This part joins the frame of a prosthetic hand to the flange of its wrist coupling. Datum: the wrist's axis and the flange's face, z = 0, with z toward the fingers and y toward the back of the hand.
- The flange is 39 mm across, with a centring spigot 17.9 mm in diameter and 2 mm high.
- The frame's foot, 39 x 24 mm, stands at z = 7. Four M3 screws run from flange to foot at x = ±12.7, y = ±8.7.
- A cable with its plug on needs a 14 mm way on the axis.
- A loose 3 mm pin at x = -9, y = -11 can stand 0.3 mm out of the foot and must be kept in.
- The front cover is held here by two M2 screws along y, at z = 4.6, x = 10.4 and 20.3. Its bosses are 6.8 mm across and end at y = -16 and -11.
- Load: 20 N sideways, 175 mm above the flange.
- 200 a year.

Flange and foot fix the thickness at 7 mm; the work lies in what that thickness must hold. The side load makes 3.5 N m, which the screws take across 17.4 mm: about 100 N on each of two. That is little, but the cover's M2 threads need metal, so the plate is milled from 7075.

The outline is 52 x 39 mm with fully round ends. Its short side equals the flange, and the extra length gives the outer cover screw something to bite in. Each cover boss drops into a spot face 7.2 mm wide, open at the top so that a cutter can enter, with 1 mm of plate left below. The threads are 4.4 mm deep.

An 18 mm recess, 2.1 mm deep, centres the spigot and leaves the flange to seat on its face. The cable's way is 14 mm. A pocket 3.5 mm across and 0.5 mm deep shuts in the loose pin with 0.2 mm to spare.

The part in build123d (millimetres):

```python
"""Wrist plate."""

import math
from build123d import *

SCREWS = {1.6: (0.35, 1.8, 1.25, 2.9), 2: (0.4, 2.4, 1.6, 4.4), 2.5: (0.45, 2.9, 2.05, 5), 3: (0.5, 3.4, 2.5, 6), 4: (0.7, 4.5, 3.3, 8)}
LEAD_IN = 0.3
SWING = (-9, -11, 45.5)  # x and y of the loose pin; the third number is not used here
SWING_POCKET = (3.5, 0.5)  # d, depth; in the wrist plate, it takes the pin at its longest
PLATE_H = 7
CABLE_D = 14
PLATE_SCREWS = [(10.4, 4.6, -16, -18.4), (20.3, 4.6, -11, -14)]
PLATE, PLATE_SPOT_D = (52, 39), 7.2
PILOT = (18, 2)
FLANGE_SCREWS = [(x, y) for x in (-12.7, 12.7) for y in (-8.7, 8.7)]


def rounded(corners, closed=True):
    """Lines and arcs through corners (point, radius)."""
    spans = []
    for k, (p, r) in enumerate(corners):
        if not r:
            spans.append((p, None, p))
            continue
        a, b = (corners[k - 1][0] - p).normalized(), (corners[(k + 1) % len(corners)][0] - p).normalized()
        half = math.radians(a.get_angle(b)) / 2
        spans.append((p + a * (r / math.tan(half)), p + (a + b).normalized() * (r / math.sin(half) - r), p + b * (r / math.tan(half))))
    edges = []
    for k, (start, middle, end) in enumerate(spans):
        if middle is not None:
            edges.append(Edge.make_three_point_arc(start, middle, end))
        following = spans[(k + 1) % len(spans)][0]
        if (closed or k + 1 < len(spans)) and (following - end).length > 1e-5:
            edges.append(Edge.make_line(end, following))
    return Wire(edges)


def outline(corners):
    """A face with the corners (a, b) or (a, b, radius)."""
    turn = sum(p[0] * q[1] - q[0] * p[1] for p, q in zip(corners, corners[1:] + corners[:1]))
    return Face(rounded([(Vector(*c[:2]), c[2] if len(c) > 2 else 0) for c in corners[::1 if turn > 0 else -1]]))


def window(a0, a1, b0, b1, r=0):
    return outline([(a0, b0, r), (a1, b0, r), (a1, b1, r), (a0, b1, r)])


def along_y(face, y0, y1, mode=Mode.ADD):
    """Extrudes a face drawn in (x, z)."""
    extrude(Plane.XZ.offset(-y0) * face, y1 - y0, dir=(0, 1, 0), mode=mode)


def along_z(face, z0, z1, mode=Mode.ADD):
    extrude(Plane.XY.offset(z0) * face, z1 - z0, dir=(0, 0, 1), mode=mode)


def hole(at, way, d, depth, sunk=0):
    """A flat-bottomed or through hole from a point, with a 90 degree mouth of diameter sunk."""
    mouth = [(sunk / 2, 0), (d / 2, (sunk - d) / 2)] if sunk else [(d / 2, 0)]
    shape = Solid.revolve(Plane.XZ * outline([(0, 0), *mouth, (d / 2, depth), (0, depth)]), 360, Axis.Z)
    add(Plane(at, z_dir=way) * shape, mode=Mode.SUBTRACT)


def drill_depth(size, depth):
    """A blind thread is drilled two pitches deeper."""
    return depth + 2 * SCREWS[size][0]


def tapped(at, way, size, depth):
    """A blind thread in its drilled hole."""
    core, deep = SCREWS[size][2] / 2, drill_depth(size, depth)
    shape = Solid.revolve(Plane.XZ * outline([(0, 0), (size / 2, 0), (size / 2, depth), (core, depth), (core, deep), (0, deep + core * math.tan(math.radians(20)))]), 360, Axis.Z)
    add(Plane(at, z_dir=way) * shape, mode=Mode.SUBTRACT)


FAR = 100
CUT = Mode.SUBTRACT
PLATE_THREAD = 4.4


def plate_outline(play=0):
    return window(-PLATE[0] / 2 - play, PLATE[0] / 2 + play, -PLATE[1] / 2 - play, PLATE[1] / 2 + play, PLATE[1] / 2 + play)


with BuildPart() as plate:
    along_z(plate_outline(), 0, PLATE_H)
    hole((0, 0, 0), (0, 0, 1), PILOT[0], PILOT[1] + 0.1, PILOT[0] + 2 * LEAD_IN)
    hole((0, 0, 0), (0, 0, 1), CABLE_D, PLATE_H)
    hole((*SWING[:2], PLATE_H), (0, 0, -1), *SWING_POCKET)
    for place in FLANGE_SCREWS:
        hole((*place, 0), (0, 0, 1), SCREWS[3][1], PLATE_H)
    for x, z, face, _ in PLATE_SCREWS:
        along_y(window(x - PLATE_SPOT_D / 2, x + PLATE_SPOT_D / 2, z - PLATE_SPOT_D / 2, FAR, PLATE_SPOT_D / 2), -FAR, face, CUT)
        tapped((x, face, z), (0, 1, 0), 2, PLATE_THREAD)

result = plate.part
```
